The drying beam at the back of a floor scrubber is its widest part and runs along walls and racking. Each end needs something that meets the wall before the steel does and doesn't mark it.

It is held on a fixed steel shoulder, 12 mm in diameter and 16.2 mm long, upright between the beam's top and an 18 mm head. Around this axis the steel reaches out 24 mm. The rubber blade below reaches about 32.6 mm and may touch the wall.

- A wall pushes with up to 500 N for a moment, at 1.7 m/s.
- Always wet, with detergent and grit; nobody will grease it.
- 1,000 a year, two to a machine.

Something that rolls leaves less of a mark than something that rubs. I turn a roller from acetal bar, which runs on steel without grease, hardly takes up water and is softer than painted racking.

Its diameter is 66 mm. That puts its rim 33 mm from the axis, 9 mm outside the steel and just beyond the rubber. It is 15.5 mm high on a 16.2 mm shoulder, so the head can be tightened hard and the roller still has 0.7 mm of end play. The bore is 12.2 mm, for 0.2 mm of running play.

A 500 N knock presses on the shoulder with 500 / (12 × 15.5) = 2.7 MPa, which acetal takes for the moment that it lasts. Its round, 66 mm across, carries it over upright joints in the wall. Both rims have a 4 mm radius, so the roller slips past a ledge when the beam rises or dips, and has no sharp edge to chip.

CAD program (OpenSCAD, mm):

```openscad
// End roller.

$fn = 192;

roller_screw_hole = 12.2;
end_roller_d = 66;
end_roller_height = 15.5;
rounding = 4;

// The (r, z) profile that the roller is revolved from.
module half_section(d, height) {
    hull() {
        translate([roller_screw_hole / 2, 0])
            square([d / 2 - rounding - roller_screw_hole / 2, height]);
        for (z = [rounding, height - rounding])
            translate([d / 2 - rounding, z])
                circle(r = rounding);
    }
}

module roller(d, height) {
    rotate_extrude()
        half_section(d, height);
}

roller(end_roller_d, end_roller_height);
```
